The sloped keypad of a laboratory sampler needs a front skin. The metal face is flat, 120 mm wide and 121 mm long. Datum: the keypad's middle, u right, v up the slope.

Nine round keys of 15 mm pass through the face and stand 1.5 mm proud of it: at (-25.5, 5.5), (-8.5, 5.5), (8.5, 5.5), (-8.5, -23.5), (-26, -40), (-8.5, -40), (9, -40), (26.5, -10) and (26.5, -40). Two 3 mm lamps, which stand 1.2 mm proud, are at (-16, 19) and (19, 19). A display opening of 82 × 15 mm is centred at (0, 39). Four pressed-in standoffs show as 4.2 mm discs, flush with the face, at u ±49, v ±46, and should be hidden.

Gloved fingers wet with solvent use it daily. 200 a year.

Keys stand only 1.5 mm proud, so a thick panel would bury them. A 0.5 mm self-adhesive PET film leaves them 1 mm to press on, and PET bears the common solvents.

The film is 106 mm square with 4 mm corners. That covers the standoffs with about 2 mm to spare at the sides and leaves a metal border of 7 mm on a 120 mm face, so no edge of the film lies where a hand catches it.

Key holes are 15.5 mm, a quarter of a millimetre clear all round, so that a film stuck on slightly off doesn't jam a key. The tightest pair of keys is 16.5 mm apart, which leaves a 1 mm web. A laser cuts that cleanly, and it needs no cutting die for 200 pieces. The display window matches the opening in the metal.

The lamp holes are 3.5 mm, so that the lamps have the same quarter of a millimetre as the keys. Holes of 3.2 mm would leave them only 0.1 mm all round: a film that still clears the keys could foul a lamp and be pushed up by it.

The model, in build123d:

```python
"""Keypad overlay."""

from build123d import *

RIGHT = (1, 0, 0)
BACK = (0, 1, 0)
UP = (0, 0, 1)


def spot(place, x=0, y=0, z=0):
    """A point of a placed piece."""
    return (place * Pos(x, y, z)).position


FILM = 0.5
LAMP_HOLE = 3.5  # as clear of the 3 mm lamps as the key holes are of the keys
KEYPAD_W = 106
KEY_D = 15
DARK_KEYS = [(-25.5, 5.5), (-8.5, 5.5), (8.5, 5.5), (-8.5, -23.5), (-26, -40), (-8.5, -40), (9, -40)]
WHITE_KEYS, KEY_LAMPS = [(26.5, -10), (26.5, -40)], [(-16, 19), (19, 19)]
DISPLAY_W, DISPLAY_H, DISPLAY_V = 82, 15, 39
ACROSS = {"x": (Plane.YZ, RIGHT), "y": (Plane.XZ, BACK), "z": (Plane.XY, UP)}
CUT = Mode.SUBTRACT


def prism(axis, sketch, start, end, mode=Mode.ADD, at=Pos()):
    """Extrudes a sketch along an axis; the sketch has the other two coordinates in their order."""
    plane, way = ACROSS[axis]
    faces = at * Pos(Vector(way) * start) * plane.location * sketch
    extrude(faces.faces(), amount=end - start, dir=spot(at, *way) - spot(at), mode=mode)


def pads(centres, width, height, radius=0):
    """A sketch of rectangles; a radius of half the narrow side makes them slots."""
    with BuildSketch(mode=Mode.PRIVATE) as sketch:
        with Locations(*centres):
            if 2 * radius >= min(width, height):
                SlotOverall(max(width, height), min(width, height), rotation=90 * (height > width))
            elif radius:
                RectangleRounded(width, height, radius)
            else:
                Rectangle(width, height)
    return sketch.sketch


def discs(centres, d):
    with BuildSketch(mode=Mode.PRIVATE) as sketch:
        with Locations(*centres):
            Circle(d / 2)
    return sketch.sketch


def post(d, z0, z1, centres=((0, 0),), mode=Mode.ADD):
    prism("z", discs(centres, d), z0, z1, mode)


def keypad_holes(z0, z1, lamp):
    post(KEY_D + 0.5, z0, z1, DARK_KEYS + WHITE_KEYS, CUT)
    post(lamp, z0, z1, KEY_LAMPS, CUT)
    prism("z", pads([(0, DISPLAY_V)], DISPLAY_W, DISPLAY_H, 1), z0, z1, CUT)


with BuildPart() as overlay:
    prism("z", pads([(0, 0)], KEYPAD_W, KEYPAD_W, 4), 0, FILM)
    keypad_holes(0, FILM, LAMP_HOLE)

result = overlay.part
```
